A spring coiler cuts its wire against a mandrel. I need the block that carries the mandrel's hardened insert on a vertical slide, 40 a year.

Z runs forward from the wall's face; x and y start at the mandrel's axis. The slide's seat is at z 0.3 and 44 wide. A slot 30 high crosses it, down to z -10.5. Four M10 screws come through the slide at x ±11, y ±53.

The insert is 49.9 × 81.9 with corners of 7, and stands from z 16 to 54. Two M10 screws must pass through it from the right at y ±9, z 34, to hold the mandrel. A drift from behind, on the axis, knocks the mandrel out.

The cut puts 53 kN on the mandrel at z 75, up or down. Side rails leave 77 in width, clamps begin at y ±66, and tool holders pass from z 55.

The cut must reach the slide without relying on screw friction. A tenon 42 wide and 30 high fills the slide's slot and takes it: 53 000/(38 × 10) = 139 N/mm² on its flank, whose ends are bevelled by 2. The screws only hold the block against tilting, with 53 × 80/118/2 = 18 kN on each of the two at the pulling end.

The block is milled from C45, 76 × 130, with its front at z 52. Its pocket is 50 × 82 with corners of 6.5, which the insert's larger radius clears. The walls are 13 at the sides and 24 above and below, where the cut presses.

The pocket's edge sees about 320 N/mm², which is close to what this steel bears. The flanks of pocket and tenon are therefore held to ±0.015, so that the load spreads.

The right wall has the two M10 threads for the mandrel's screws. A hole of 14 on the axis passes the drift.

CAD program (build123d, mm):

```python
"""Mandrel block."""

from build123d import *

def grid(us, vs):
    return [(u, v) for u in us for v in vs]


def both(size, about=0):
    return (about - size, about + size)


PITCH = {4: 0.7, 5: 0.8, 6: 1, 8: 1.25, 10: 1.5, 12: 1.75, 16: 2, 20: 2.5, 24: 3}
CORE = {4: 3.3, 5: 4.2, 6: 5, 8: 6.8, 10: 8.5, 12: 10.2, 16: 14, 20: 17.5, 24: 21}
PLAY = 0.05  # in all, between the tenon and the slide's slot
MANDREL_BLOCK, MANDREL_INSERT = (76, 130, 52), (50, 82, 36)
MANDREL_SCREWS, MANDREL_SET_SCREWS = grid(both(11), both(53)), grid(both(9), [34])
MANDREL_TENON = (30, 10)  # hands the cut on from the block to the slide
LIFT_TONGUE = (44, 270)
LIFT_PROUD = 0.3  # the block's seat stands so far before the wall, so that the block runs free of it
HIGH = (Align.CENTER, Align.CENTER, Align.MAX)
CUT = Mode.SUBTRACT
FACING = {"+Z": (0, 0, 0), "-Z": (180, 0, 0), "+X": (0, 90, 0), "-X": (0, -90, 0), "+Y": (-90, 0, 0), "-Y": (90, 0, 0)}


def on(side, level, points=((0, 0),)):
    """Places on the face that looks toward side; the points give the other two coordinates in the order x, y, z."""
    k = "XYZ".index(side[1])
    return [Location((*p[:k], level, *p[k:]), FACING[side]) for p in points]


def middle(span):
    return (span[0] + span[1]) / 2


def slab(xs, ys, zs, mode=Mode.ADD, radius=0, bevel=0):
    """A rectangle between two x and two y, with round or bevelled corners, extruded between two z."""
    with BuildSketch(Plane.XY.offset(min(zs))) as outline:
        with Locations((middle(xs), middle(ys))):
            Rectangle(abs(xs[1] - xs[0]), abs(ys[1] - ys[0]))
        if radius:
            fillet(outline.vertices(), radius)
        if bevel:
            chamfer(outline.vertices(), bevel)
    extrude(outline.sketch, abs(zs[1] - zs[0]), dir=(0, 0, 1), mode=mode)


def bored(places, d, depth):
    with Locations(*places):
        Cylinder(d / 2, depth, align=HIGH, mode=CUT)


def tapped(places, size, depth):
    """Blind threads, drilled three pitches deeper."""
    bored(places, CORE[size], depth + 3 * PITCH[size])
    bored(places, size, depth)


INSERT_Z = (MANDREL_BLOCK[2] - MANDREL_INSERT[2], MANDREL_BLOCK[2] + 2)
TENON_HALF = (MANDREL_TENON[0] - PLAY) / 2

w, h, top = MANDREL_BLOCK
with BuildPart() as block:
    slab(both(w / 2), both(h / 2), (LIFT_PROUD, top), bevel=2)
    slab(both(LIFT_TONGUE[0] / 2 - 1), both(TENON_HALF), (-MANDREL_TENON[1], LIFT_PROUD), bevel=2)
    slab(both(MANDREL_INSERT[0] / 2), both(MANDREL_INSERT[1] / 2), INSERT_Z, CUT, radius=6.5)
    bored(on("+Z", top), 14, top + MANDREL_TENON[1])
    tapped(on("-Z", LIFT_PROUD, MANDREL_SCREWS), 10, 18)
    bored(on("+X", w / 2, MANDREL_SET_SCREWS), 10, w / 2)

result = block.part
```
